This plate works in pairs, 64 mm apart, and carries one gripping station of a rod clamp: jaws, cylinder and the seat for a 127 mm rod. 100 a year, outdoors. Datum: y from the middle, rear positive; z up, seated rod's axis at z 50.

- Jaw pins, 25 mm, at (±32, 150): each loads the plate with 10.5 kN, outward and 31° down
- Cylinder pins, 16 mm, at (±45, 408): 2.8 kN up each
- Rod: 5.2 kN up
- Guide block, 25.8 wide, 32 high: centre travels from z 251.5 to 276.5; 10 kN sideways if a jaw jams
- M8 keeper screws at (±12, 172)
- Valve and pipe pass through: y ±27, z 316 to 419
- Top plate underside z 450; a hose union's nut, 22 mm across flats, hangs below it at y −42
- Rear wall at y 83, 6 mm thick, slots 20.2 × 30.2 at z 305 and 410
- A spacer, 8 mm thick with tabs 30 high, meets the front edge at z 315

The station's gripping forces close inside this plate, so its holes must keep their places. I use 20 mm S355: it welds, and it holds pin pressure to 10,500/(25 × 20) = 21 MPa. The outline is laser cut, the guide slot milled, and the pin bores reamed in line after welding so that one pin fits both plates.

The lower edge is the saddle, an arc of 63.7 mm radius, 0.2 mm over the rod's. About 29 mm of steel remains between saddle and jaw pin.

The guide slot is 26 mm wide and 65 mm high: block, 25 mm travel and 8 mm spare. Above it, a 60 × 110 mm window passes the valve, with a 15.5 mm web between the two.

A 20 mm radius scallop clears the union's nut and the weld. Rear tabs and an 8 mm deep front notch set the plate against its neighbours for welding. The waist narrows to 76 mm, which saves mass.

CAD program (OpenSCAD, mm):

```openscad
// Cross plate.

$fn = 192;

M8 = 8;
LEAD_IN = 0.5;
ROD_D = 127;  // the drill rod as it lies in the saddles
ROD_Z = 50;
TOP_Z = 460;
TOP_T = 10;
UNDER_Z = TOP_Z - TOP_T;
SKIRT_Z = 80;
SIDE_T = 6;
INNER_Y = 83;
TAB_W = 30;
TAB_PLAY = 0.2;
CROSS_TABS = [305, 410];
UNION_Y = -42;
CROSS_T = 20;
CROSS_NECK = 38;
CROSS_KNEE_Z = 280;
CROSS_FRONT = 78;
SCALLOP_R = 20;  // the scallops keep plate and weld clear of the unions' nuts
BRACE_T = 8;
BRACE_TAB = [10, 30];
BRACE_Z = 315;
PIVOT_Y = 32;
PIVOT_Z = 150;
PIVOT_D = 25;
TAIL_Y = 55;
TAIL_Z = 225;
PIN_D = 16;
TOGGLE_L = 42;
CROSSHEAD_Y = 22;
SLIDE_RISE = 16;
SLIDE_W = 26;
SLIDE_L = 32;
SLIDE_SLOT_R = 5;
TOGGLE_LEAN = asin((TAIL_Y - CROSSHEAD_Y) / TOGGLE_L);
CROSSHEAD_Z = TAIL_Z + TOGGLE_L * cos(TOGGLE_LEAN);
KEEPER_SCREW = [12, 172];
STROKE = 25;
OPEN_STROKE = 9.5;
SPIGOT = 8;
PISTON_H = 26;
GLAND_H = 30;
GLAND_Z = 315;
BARREL_Z = GLAND_Z + GLAND_H - SPIGOT;
BARREL_L = STROKE + PISTON_H;
CAP_Z = BARREL_Z + BARREL_L - SPIGOT;
CAP_PIN_Y = 45;
CAP_PIN_H = 28;
GLAND_PORT_H = 13;
CAP_PORT_H = 24;
HOLD_SIZE = [30, 54, 58];
BANJO_Z = [GLAND_Z + GLAND_PORT_H, CAP_Z + CAP_PORT_H];
SIDES = [-1, 1];
SLIDE_Z = CROSSHEAD_Z + SLIDE_RISE;
SADDLE_R = ROD_D / 2 + 0.2;
SADDLE_LIP_R = 8;
eps = 0.1;

function arc(centre, r, from, to) =
    let (n = ceil($fn * abs(to - from) / 360))
    [for (i = [0 : n]) let (a = from + (to - from) * i / n) centre + r * [cos(a), sin(a)]];

function xy(c) = [c[0], c[1]];

// The arc that rounds corner p, between its neighbours a and b.
function corner_arc(a, p, b, r) =
    let (
        u = (a - p) / norm(a - p),
        v = (b - p) / norm(b - p),
        half = acos(u * v) / 2,
        centre = p + (u + v) / norm(u + v) * r / sin(half),
        start = p + u * r / tan(half) - centre,
        from = atan2(start[1], start[0]),
        turn = sign(u[1] * v[0] - u[0] * v[1]) * (180 - 2 * half)
    )
    arc(centre, r, from, from + turn);

// An outline from corners [x, y] or [x, y, radius].
function rounded(corners) =
    let (n = len(corners))
    [for (i = [0 : n - 1])
        let (c = corners[i])
        each len(c) < 3
            ? [c]
            : corner_arc(xy(corners[(i + n - 1) % n]), xy(c), xy(corners[(i + 1) % n]), c[2])];

// The saddle for the rod, with its rounded lips, from left to right.
function saddle() =
    let (
        lip_z = SKIRT_Z + SADDLE_LIP_R,
        reach = SADDLE_R + SADDLE_LIP_R,
        lean = asin((lip_z - ROD_Z) / reach),
        lip_y = reach * cos(lean)
    )
    concat(
        arc([-lip_y, lip_z], SADDLE_LIP_R, 270, 360 - lean),
        arc([0, ROD_Z], SADDLE_R, 180 - lean, lean),
        arc([lip_y, lip_z], SADDLE_LIP_R, 180 + lean, 270)
    );

module rounded_rectangle(w, h, r) {
    offset(r = r) square([w - 2 * r, h - 2 * r], center = true);
}

module reamed(d) {
    translate([0, 0, -eps]) cylinder(d = d, h = CROSS_T + 2 * eps);
    translate([0, 0, CROSS_T - LEAD_IN])
        cylinder(d1 = d, d2 = d + 2 * (LEAD_IN + eps), h = LEAD_IN + eps);
}

module cross_bores() {
    for (s = SIDES) {
        translate([s * PIVOT_Y, PIVOT_Z, 0]) reamed(PIVOT_D);
        translate([s * CAP_PIN_Y, CAP_Z + CAP_PIN_H, 0]) reamed(PIN_D);
    }
}

module cross_holes() {
    for (s = SIDES)
        translate([s * KEEPER_SCREW[0], KEEPER_SCREW[1], -eps])
            cylinder(d = M8, h = CROSS_T + 2 * eps);
}

module add_tabs(heights) {
    for (z = heights)
        translate([INNER_Y, z]) square([2 * SIDE_T, TAB_W], center = true);
}

module slide_slot() {
    translate([0, SLIDE_Z + OPEN_STROKE - STROKE / 2])
        rounded_rectangle(SLIDE_W, SLIDE_L + STROKE + 8, SLIDE_SLOT_R);
}

module outline() {
    lower = [[78, SKIRT_Z, 4], [72, 186, 20], [CROSS_NECK, 186, 10], [CROSS_NECK, CROSS_KNEE_Z, 10]];
    corners = concat(
        lower,
        [[INNER_Y, CROSS_KNEE_Z, 3], [INNER_Y, UNDER_Z], [-CROSS_FRONT, UNDER_Z], [-CROSS_FRONT, CROSS_KNEE_Z, 5]],
        [for (i = [3 : -1 : 0]) [-lower[i][0], lower[i][1], lower[i][2]]]
    );
    difference() {
        union() {
            polygon(concat(rounded(corners), saddle()));
            add_tabs(CROSS_TABS);
        }
        translate([UNION_Y, UNDER_Z]) circle(SCALLOP_R);
        translate([-CROSS_FRONT, BRACE_Z])
            square([2 * BRACE_T, BRACE_TAB[1] + TAB_PLAY], center = true);
        // for the holding valve and its pipe
        translate([0, (BANJO_Z[0] + BANJO_Z[1]) / 2 + 1])
            rounded_rectangle(HOLD_SIZE[1] + 6, BANJO_Z[1] - BANJO_Z[0] + 34, 8);
        slide_slot();
    }
}

// Carries the jaw pivots, the crosshead's guide and the cylinder; its lower edge is the saddle for the 127 mm rod.
// Drawn flat: x here is the brief's y, y is the brief's z, and the thickness runs along z.
module cross_plate() {
    difference() {
        linear_extrude(CROSS_T) outline();
        cross_bores();
        cross_holes();
    }
}

cross_plate();
```
